A motor's front ball bearing sits in an aluminium shield and must not shift rearward. Lengths count rearward from the bearing's rear face.

- Bearing: outer ring 68 mm across, its flat face 59.6 mm inside. It stands 0.25 mm out of the shield.
- The shield offers four M4 threads on an 80 mm circle, a quarter turn apart. The button heads of their screws are 7.6 mm across and 2.2 mm high.
- A shaft collar, 54 mm across, turns inside from 1.5 mm on.
- A ring on the rotor, 92 mm across, turns at 5 mm.
- The stator's coil ends begin at 99 mm diameter.
- Load: 740 N rearward, from a 10 g knock on the 7.5 kg rotor in transport. In service there is no thrust to speak of.
- Dry air inside the motor, about 110 °C. Quantity: 6,000 a year.

A flat ring does this job, and a compound die cuts it from DC01 sheet in one stroke; it is then zinc plated.

The thickness is settled by the turning ring behind it. With 2 mm of sheet and a 2.2 mm screw head, 0.8 mm of the 5 mm remains. A 3 mm sheet would make the heads touch.

The bore is 60 mm. It covers almost the whole flat face of the outer ring and stays 3 mm clear of the collar all round. The outside is 92 mm, which leaves 3.75 mm of metal beyond the 4.5 mm screw holes and 3.5 mm to the coil ends. In a knock each screw takes 185 N. Because the bearing stands 0.25 mm out of the shield, the screws pull the ring onto the bearing first.

The model, in OpenSCAD:

```openscad
// Bearing retainer.

$fn = 96;

eps = 0.01;

quarters = [0, 90, 180, 270];
retainer = [92, 60, 2];  // outer diameter, inner diameter, thickness
retainer_pcd = 80;
m4_clearance = 4.5;

module retainer_profile() {
    difference() {
        circle(d = retainer[0], $fn = 192);
        circle(d = retainer[1], $fn = 192);
        for (a = quarters)
            rotate(a)
                translate([retainer_pcd / 2, 0])
                    circle(d = m4_clearance);
    }
}

linear_extrude(height = retainer[2])
    retainer_profile();
```
